Job: hold the zero mark of a robot's turning axis, fixed to the base casting and at the right height under the rotating column. Quantity: 1,000 a year.

Heights are from the base's mounting face. The casting offers a 30 mm bore, 42 deep, whose mouth is at 100, on a radius of 382 from the turning axis. The mark itself is a small hardened insert with an 8 mm shank, 10 long, and a head 10 high; the top of that head must be at 478. A drum 710 across stands beside the post, with beads out to 720, and the post mustn't touch it because the sheet moves. The gauge pushes with about 10 N, partly sideways, and the mark may move by 0.02 mm at most. People will also knock it while cleaning; allow 500 N at the top.

The mark's top is 378 mm above the casting, so bending decides the diameter. At 40 mm, 10 N sideways moves it by 0.007 mm. At 20 mm it would be sixteen times as much, 0.1 mm, and fail.

A 40 mm post on the 382 mm radius has its inner side at 362 mm. That clears the drum by 7 mm and its beads by 2, so there is no room for much more.

It is mild steel bright bar, sawn and turned at both ends; the long middle stays at bar size. The foot is a spigot of 30.05 mm, 40 mm long, pressed into the bore so that nothing can work loose. The shoulder sets the height. A 500 N knock gives 71 MPa at the spigot.

The top, at 468 mm, has a reamed 8 mm hole, 12 deep, for the insert.

The part in build123d (millimetres):

```python
"""Gauge post, drawn about its own axis, not the robot's turning axis; z is the height above the base's mounting face."""

import math
from collections import namedtuple
from build123d import *

Seat = namedtuple("Seat", "axis d top floor at cored keep lead", defaults=((0, 0), 0, 0, 0))  # cored: the cast opening; keep: a spigot left standing
Pocket = namedtuple("Pocket", "axis outline top floor cored", defaults=(0,))
Holes = namedtuple("Holes", "axis d top floor at kind", defaults=("drill",))  # drill, flat or ream
Tapped = namedtuple("Tapped", "axis d top floor at through fine", defaults=(False, 0))  # fine: a pitch that is not the usual one
Keyway = namedtuple("Keyway", "w reach top floor")  # broached along z, on the +x side
Contour = namedtuple("Contour", "axis outline top floor tool blank", defaults=(0,))  # a slot within the outline, or all of a round blank outside it
Vee = namedtuple("Vee", "axis top floor ends")  # a groove of 90 degrees
Turned = namedtuple("Turned", "outside inside grooves threads cuts recesses", defaults=((), (), (), (), ()))  # outlines of (d, z); recesses: grooves in the bore


def polar(r, angle, at=(0, 0)):
    return at[0] + r * math.cos(math.radians(angle)), at[1] + r * math.sin(math.radians(angle))


def oblong(u0, u1, v0, v1, r=0):
    return [(u0, v0, r), (u1, v0, r), (u1, v1, r), (u0, v1, r)]


def steps(z, *stages):
    """A turned outline from z through stages of (diameter, up to z)."""
    out = []
    for d, end in stages:
        out += [(d, z), (d, end)]
        z = end
    return out


CHAMFER = 0.5
PRESS = 0.05
PITCH = {3: 0.5, 4: 0.7, 5: 0.8, 6: 1, 8: 1.25, 10: 1.5, 12: 1.75, 16: 2, 18: 1.5, 20: 2.5, 24: 3}
CENTRE = [(0, 0)]


def pitch_of(cut):
    return cut.fine or PITCH[cut.d]


GAUGE_REACH = 36
NOTCH_SHANK = 8
NOTCH_H = 10
GAUGE_RISE = GAUGE_REACH + NOTCH_H


def notch_hole(axis, face, depth, at):
    return Holes(axis, NOTCH_SHANK, face, face + depth, [at], "ream")


FOOT_TOP = 100
A1_GAUGE_R, A1_GAUGE_AT, SKIRT_PAD = 382, 154, 514
A1_GAUGE, GAUGE_POST_D, GAUGE_POST_TOP = polar(A1_GAUGE_R, A1_GAUGE_AT), 40, SKIRT_PAD - GAUGE_RISE  # the post carries the A1 notch on the casting, clear of the drum
GAUGE_POST_SEAT = Seat("Z", 30, FOOT_TOP, FOOT_TOP - 42, A1_GAUGE, lead=1)
GAUGE_POST = Turned(
    steps(GAUGE_POST_SEAT.floor + 2, (GAUGE_POST_SEAT.d + PRESS, FOOT_TOP), (GAUGE_POST_D, GAUGE_POST_TOP)), cuts=[notch_hole("Z", GAUGE_POST_TOP, -12, (0, 0))])


def spot(axis, at, height):
    u, v = at[:2]
    return Vector({"X": (height, u, v), "Y": (u, height, v), "Z": (u, v, height)}[axis])


def level(axis, height):
    """The sketch plane square to an axis."""
    return {"X": Plane.YZ.offset(height), "Y": Plane.XZ.offset(-height), "Z": Plane.XY.offset(height)}[axis]


def bend_at(before, corner, after, r):
    """The arc that rounds a corner: its start, middle, end and centre, and the angle it turns to the left."""
    p, a, b = Vector(corner[:2]), Vector(before[:2]), Vector(after[:2])
    back, on = (a - p).normalized(), (b - p).normalized()
    half = math.acos(max(-1, min(1, back.dot(on)))) / 2
    turn = math.copysign(180 - 2 * math.degrees(half), on.cross(back).Z)
    if not r:
        return p, p, p, p, turn
    inward = (back + on).normalized()
    centre = p + inward * (r / math.sin(half))
    return p + back * (r / math.tan(half)), centre - inward * r, p + on * (r / math.tan(half)), centre, turn


def bends(outline):
    return [bend_at(outline[k - 1], p, outline[(k + 1) % len(outline)], p[2] if len(p) > 2 else 0) for k, p in enumerate(outline)]


def shape(outline):
    """A sketch face from corners (u, v) or (u, v, radius)."""
    arcs, edges = bends(outline), []
    for (start, middle, end, *_), following in zip(arcs, arcs[1:] + arcs[:1]):
        if (end - start).length > 1e-6:
            edges.append(Edge.make_three_point_arc(start, middle, end))
        if (following[0] - end).length > 1e-6:
            edges.append(Edge.make_line(end, following[0]))
    return Face(Wire(edges))


def slab(axis, outline, start, end, mode=Mode.ADD, draft=0, edge=0):
    """Extrudes an outline; it narrows by the draft towards its end, whose edges are rounded."""
    seat, sketch = level(axis, start), outline if isinstance(outline, Face) else shape(outline)
    with BuildPart(mode=Mode.PRIVATE) as feature:
        extrude(sketch if sketch.normal_at().Z > 0 else -sketch, amount=abs(end - start), taper=draft)
        if edge:
            fillet(max(feature.faces(), key=lambda face: abs(face.center().Z)).edges(), edge)
        if feature.part.center().Z * seat.z_dir.dot(spot(axis, (0, 0), end - start)) < 0:
            mirror(about=Plane.XY, mode=Mode.REPLACE)
    return add(seat * feature.part, mode=mode)


def spun(axis, outline, at=(0, 0), mode=Mode.ADD):
    """Revolves a closed outline of (diameter, height) or (diameter, height, radius)."""
    way, radial = spot(axis, (0, 0), 1), spot(axis, (-1, 0), 0)
    half_plane = Plane(spot(axis, at, 0), x_dir=radial, z_dir=radial.cross(way))
    return revolve(half_plane * shape([(p[0] / 2, *p[1:]) for p in outline]), Axis(spot(axis, at, 0), way), mode=mode)


def rods(axis, d, start, end, at=CENTRE, mode=Mode.ADD):
    """Extrudes a circle at each place."""
    circles = [level(axis, start) * Pos(*p) * Face(Wire.make_circle(d / 2)) for p in at]
    return extrude(circles, amount=abs(end - start), dir=spot(axis, (0, 0), end - start).normalized(), mode=mode)


def bore(axis, d, start, end, at=CENTRE):
    return rods(axis, d, start, end, at, Mode.SUBTRACT)


def sleeve(outer, inner, start, end, mode=Mode.ADD):
    return spun("Z", [(inner, start), (outer, start), (outer, end), (inner, end)], mode=mode)


def cutter(cut):
    """The room that one machined feature takes away."""
    way = math.copysign(1, cut.floor - cut.top)
    with BuildPart(mode=Mode.PRIVATE) as room:
        if isinstance(cut, Seat):
            mouth = [(cut.d + 2 * cut.lead, cut.top), (cut.d, cut.top + way * cut.lead)] if cut.lead else [(cut.d, cut.top)]
            spun(cut.axis, [(cut.keep, cut.top), *mouth, (cut.d, cut.floor), (cut.keep, cut.floor)], cut.at)
        elif isinstance(cut, Pocket):
            slab(cut.axis, cut.outline, cut.top, cut.floor)
        elif isinstance(cut, Contour):
            if cut.blank:
                rods(cut.axis, cut.blank, cut.top, cut.floor)
            slab(cut.axis, cut.outline, cut.top, cut.floor, Mode.SUBTRACT if cut.blank else Mode.ADD)
        elif isinstance(cut, Vee):
            depth, (start, end) = abs(cut.floor - cut.top), (spot(cut.axis, at, cut.top) for at in cut.ends)
            across = Plane(start, x_dir=spot(cut.axis, (0, 0), way), z_dir=end - start)
            extrude(across * shape([(0, -depth), (depth, 0), (0, depth)]), amount=(end - start).length, dir=across.z_dir)
            spun(cut.axis, [(0, cut.top), (2 * depth - 0.04, cut.top), (0, cut.floor - 0.02 * way)], cut.ends[1])
        elif isinstance(cut, Keyway):
            slab("Z", oblong(0, cut.reach, -cut.w / 2, cut.w / 2), cut.top, cut.floor)
        else:
            rods(cut.axis, cut.d, cut.top, cut.floor, cut.at)
            if isinstance(cut, Tapped) and not cut.through:
                rods(cut.axis, cut.d - pitch_of(cut), cut.floor, cut.floor + way * 2 * pitch_of(cut), cut.at)
    return room.part


def machine(cuts):
    add([cutter(cut) for cut in cuts], mode=Mode.SUBTRACT)


def chamfered(outline, side):
    """A turned outline with its outer corners broken; side is 1 for the outside and -1 for a bore."""
    outline = [p for k, p in enumerate(outline) if not k or p != outline[k - 1]]
    if outline[-1][1] - outline[0][1] < 5:  # thin rings are only tumbled
        return outline
    ends = [(outline[0][0] - 8 * side, outline[0][1]), *outline, (outline[-1][0] - 8 * side, outline[-1][1])]
    out = []
    for (d0, z0), (d, z), (d1, z1) in zip(ends, ends[1:], ends[2:]):
        if d >= 10 and z0 == z and d1 == d and all(side * (d - earlier) > 3 for earlier, _ in out) and z1 - z > 2:
            out += [(d - 2 * side * CHAMFER, z), (d, z + CHAMFER)]
        elif d >= 10 and z1 == z and d0 == d and side * (d - d1) > 3 and z - z0 > 2:
            out += [(d, z - CHAMFER), (d - 2 * side * CHAMFER, z)]
        else:
            out.append((d, z))
    return out


def turn(piece):
    """Revolves a turned piece, then takes away its grooves, holes and keyways."""
    inside = chamfered(piece.inside, -1) if piece.inside else [(0, piece.outside[0][1]), (0, piece.outside[-1][1])]
    spun("Z", [(0, inside[0][1]), *chamfered(piece.outside, 1), (0, inside[-1][1])])
    hollow = []
    for d, z in [*inside, (0, inside[-1][1])]:
        if d:
            hollow.append((d, z))
        elif hollow:
            spun("Z", [(0, hollow[0][1]), *hollow, (0, z)], mode=Mode.SUBTRACT)
            hollow = []
    for root, start, end in piece.grooves:
        sleeve(root + 12, root, start, end, Mode.SUBTRACT)
    for d, start, end in piece.recesses:
        bore("Z", d, start, end)
    if piece.cuts:
        machine(piece.cuts)


piece = GAUGE_POST

with BuildPart() as work:
    turn(piece)

result = work.part
```
